- Lifting front window of a pipetting robot. It should keep hands out while the arms move, yet let carriers slide out beneath it when closed.
- Datum: x from machine centre, z from the bench.
- Deck: z = 88. Carriers fill x = ±562.5 and their loads stand up to 150 mm high.
- Side guards: outer faces x = ±655; the closed panel rests on their front edges.
- Four hinges on an aluminium beam: axis z = 542, M4 screws at z = 530, 9 mm either side of x = ±205 and ±615. Swing 120°.
- Gas spring brackets, 45 N each: M4 threads at x = ±644, z = 457 and 471.
- Lock keepers: M4 threads at z = 125, 7.5 mm either side of x = ±636.
- Loads: lifted with one hand, under 30 N; pulled with 100 N at its middle while locked.
- Temperature varies by 17 K; wiped with 70% ethanol. 300 a year.

The panel is 6 mm polycarbonate, 1,310 mm wide and 446 mm high. An opening 1,126 mm wide reaches 165 mm above the deck, so 150 mm loads pass. What remains weighs about 2.9 kg, light enough for one hand with the gas springs.

Beside the opening two legs, 92 mm wide, reach down to the locks. If someone pulls the locked panel with 100 N at the opening's edge, each keeper takes 100 x 289 / 417 / 2 = 35 N. At the top of the leg that gives 35 x 128 / (92 x 6² / 6) = 8 MPa, which polycarbonate bears. Corners are rounded to 5 mm so cracks do not start there.

Alone, the strip between the legs is too limp for that pull. It twists by 50 x 289 x 563 / (840 x 286 x 6³ / 3) = 0.47 rad, so the opening's edge bows out about 130 mm and lets a hand in above the opening. Seven 5.5 mm holes along that edge therefore take a 25 x 25 x 2 mm aluminium angle, 1,290 mm long, on the panel's front. The angle is a piece of its own, asked of the assembly's designer: 4.5 mm holes 203 mm apart and 13 mm from its heel, the other leg pointing forward level with the opening's edge, and M4 x 16 screws with wide washers and lock nuts behind the panel. The angle cuts the bow to 100 x 1,218³ / (48 x 70,000 x 5,800) = 9 mm and adds 0.3 kg, which the gas springs still hold up. The legs bend too and let the edge out by up to 50 x 289² x 128² / (3 x 2,300 x 1,656 x 417) = 14 mm more. The 23 mm in all still leaves room for fingers.

The outer hinge screws are 1,248 mm apart, and polycarbonate outgrows the beam by 1,248 x 47e-6 x 17 = 1.0 mm. The 5.5 mm holes allow 0.75 mm at each end. Polycarbonate chars under a laser, so the outline is milled and the holes are drilled.

Acrylic takes only mild detergent, while 70% ethanol crazes it. Polycarbonate stands the wiping, weighs the same and grows no more. It is about a quarter limper, which the sums above allow for.

One demand is still missed: hands fit through the opening, and fingers behind its edge when that is pulled out. This needs a light curtain that stops the arms before a hand reaches them. The tips work as near as 72 mm behind the panel, and a hand moving 2 mm per millisecond is there in 72 / 2 = 36 ms, too soon for moving arms to stop. The curtain must therefore stand in front of the panel, at least 2 mm from the tips' reach for each millisecond that it and the arms take to stop, and let no hand over or round it. The frame's designer is asked for it.

The model, in build123d, has the holes for the angle:

```python
"""Front panel."""

from build123d import *

BACK = Vector(0, 1, 0)
SIDES = (-1, 1)
CUT = Mode.SUBTRACT
FLOAT_HOLE = 5.5
INNER = 640
FRAME_T = 10
GUARD_T = 5
OUTER = INNER + FRAME_T
DECK = 88
PANEL_T = 6  # polycarbonate, since ethanol crazes acrylic
HINGE_X = (-615, -205, 205, 615)
HINGE_AT = (-12, 542)
LEAF_HOLE = (9, 12)
LUG_T = 10
LUG_Y = 14
LUG_FACE = 7
STRUT_TOP = (LUG_Y, 464)
LOCK_X = 636
KEEPER_Z = 125
KEEPER_HOLE = 7.5
STIFFENER_X = range(-609, 610, 203)  # screws of the aluminium angle along the opening's edge
STIFFENER_Z = 266


def aim(point, normal, x_dir=None):
    return Plane(origin=point, x_dir=x_dir, z_dir=normal).location


def on_y(y, points, lift=0):
    return [(x, y, z + lift) for x, z in points]


def prism(plane, outline, amount, radius=0, mode=Mode.ADD):
    with BuildSketch(plane) as sketch:
        Polygon(*outline, align=None)
        if radius:
            fillet(sketch.vertices(), radius)
    extrude(sketch.sketch, amount, dir=plane.z_dir, mode=mode)


def drill(d, depth, normal, points):
    with Locations(*[aim(p, normal) for p in points]):
        Cylinder(d / 2, depth, align=(Align.CENTER, Align.CENTER, Align.MAX), mode=CUT)


def panel_fittings():
    return [(s * (OUTER - 1 - LUG_T / 2), STRUT_TOP[1] + k * LUG_FACE) for s in SIDES for k in SIDES] + \
           [(s * LOCK_X + k * KEEPER_HOLE, KEEPER_Z) for s in SIDES for k in SIDES]


half = [(563, 253), (563, DECK + 5), (OUTER + GUARD_T, DECK + 5), (OUTER + GUARD_T, HINGE_AT[1] - 3)]
with BuildPart() as p:  # carriers pass through the low opening
    prism(Plane.XZ, half + [(-x, z) for x, z in half[::-1]], PANEL_T, 5)
    drill(FLOAT_HOLE, PANEL_T, BACK, on_y(0, panel_fittings()))
    drill(FLOAT_HOLE, PANEL_T, BACK, [(x + s * LEAF_HOLE[0], 0, HINGE_AT[1] - LEAF_HOLE[1]) for x in HINGE_X for s in SIDES])
    drill(FLOAT_HOLE, PANEL_T, BACK, [(x, 0, STIFFENER_Z) for x in STIFFENER_X])

result = p.part
```
